- Carries a control shaft out through the wall of an underwater port adapter, and its seals.
- Datum: the adapter's boss face, 20 mm across; outward is positive.
- Boss: 15 mm bore to −5.5, then M14 x 1 to −16.8. The joint must seal.
- Shaft: 6 mm, turns and slides 6 mm. A knob 44.5 mm across turns just beyond +34; fingers must get behind it.
- Two flanged bushes, 8.68 mm x 5, flange 12 x 1, its rim bevelled 0.5 mm on the stem's side, with outer faces at −20 and +34. The outer one must be removable.
- Two 1.5 mm cord shaft seals with a 4.5 mm spacer lie behind the outer bush.
- 200 N sideways at the knob's rim, up to 49 mm out; 15 bar; salt water.
- 600 a year.

Turned from 6061-T6 and anodised, the stem screws in against its 19 mm foot. A 14.9 mm pilot carries an O-ring; the groove leaves its 1.5 mm cord 1.2 mm of room. A relief keeps the thread apart from the sealing land.

Seals, spacer and outer bush share one open 8.6 mm seat, 14.5 mm deep, so nothing has to be snapped into an inner groove. Lead-ins guide the rubber.

The outside sweeps down to about 10.5 mm for the fingers. The weak section is the seat's floor, at 19.5 mm, where 1 mm of wall remains: 200 × 29.5 / 65.3 = 90 MPa even if the shaft carried none of the bending, well below the 240 MPa yield.

Four notches in the head take a pin spanner. They are 1.1 mm deep, just below the bush's 1 mm flange, so a blade can get under the flange's bevelled rim and lift the bush when the seals need changing.

The model, in CadQuery:

```python
"""Stem."""

from math import radians, tan
import cadquery as cq

stem_l, stem_foot_d, stem_waist_d, stem_head_d, stem_collar = 34, 19, 10.5, 17, 3.3
notch_d, notch_depth, notches, notch_from = 2.5, 1.1, 4, 45
stem_thread = 14
stem_tail = 19
stem_bore = 6.3
stem_seal_z = -2.6
gland_root = 12.6
gland_d = 15
pilot_d = 14.9
pilot_l = 5
relief_l = 2
seat_d = 8.6
seat_flare = 0.4
spacer_l = 4.5
groove_w = 2                                                                           # for 1.5 mm cord
bush_l = 5
flange_d = 12
flange_t = 1
seat_l = bush_l + 0.2
flange_seat = flange_d + 0.2
seal_floor = stem_l - flange_t - bush_l - spacer_l - 2 * groove_w
stem_tail_outline = [(stem_thread / 2 - 0.7, -stem_tail), (stem_thread / 2, 0.7 - stem_tail),
                     (stem_thread / 2, -pilot_l - 0.2), (pilot_d / 2, 0.25 - pilot_l),
                     (pilot_d / 2, 0), (stem_foot_d / 2 - 0.5, 0), (stem_foot_d / 2, 0.5)]
stem_grooves = [(stem_seal_z - groove_w / 2, stem_seal_z + groove_w / 2), (-pilot_l - relief_l, -pilot_l)]
stem_head_corner = [(stem_head_d / 2, stem_l - 0.2), (stem_head_d / 2 - 0.2, stem_l)]
stem_waist = [(stem_foot_d / 2, stem_collar), (stem_waist_d / 2, stem_l / 2), (stem_head_d / 2, stem_l - stem_collar)]


def flared(d, flare, z=0):
    """The 30 degree lead-in of a bore that takes an O-ring."""
    return (d / 2 + flare, z), (d / 2, z - flare / tan(radians(30)))


seal_seat_outline = [(flange_seat / 2, stem_l), (flange_seat / 2, stem_l - flange_t), *flared(seat_d, seat_flare, stem_l - flange_t),
                     (seat_d / 2, seal_floor)]


def make_ring(bore, outside, thickness):
    return cq.Workplane("XY").circle(outside / 2).circle(bore / 2).extrude(thickness)


stem = (
    cq.Workplane("XZ")
    .polyline([(0, -stem_tail), *stem_tail_outline, stem_waist[0]])
    .threePointArc(stem_waist[1], stem_waist[2])
    .polyline([*stem_head_corner, (0, stem_l)], includeCurrent=True)
    .close()
    .revolve(360, (0, 0, 0), (0, 1, 0))
)

# O-ring groove and thread relief, with a plain land between them
for low, high in stem_grooves:
    stem = stem.cut(make_ring(gland_root, gland_d, high - low).translate((0, 0, low)))

# bore; seals, spacer and outer bush lie in one open seat
bore = cq.Workplane("XY", origin=(0, 0, -stem_tail)).circle(stem_bore / 2).extrude(stem_tail + stem_l)
seal_seat = (
    cq.Workplane("XZ")
    .polyline([(0, stem_l), *seal_seat_outline, (0, seal_floor)])
    .close()
    .revolve(360, (0, 0, 0), (0, 1, 0))
)
tail_seat = cq.Workplane("XY", origin=(0, 0, -stem_tail)).circle(seat_d / 2).extrude(seat_l)
stem = stem.cut(bore).cut(seal_seat).cut(tail_seat)

# notches for a pin spanner; through them a blade also lifts the bush
notch = (
    cq.Workplane("YZ", origin=(seat_d / 2, 0, stem_l + notch_d / 2 - notch_depth))
    .circle(notch_d / 2)
    .extrude(stem_head_d - seat_d)
)
for i in range(notches):
    stem = stem.cut(notch.rotate((0, 0, 0), (0, 0, 1), notch_from + i * 360 / notches))

result = stem
```
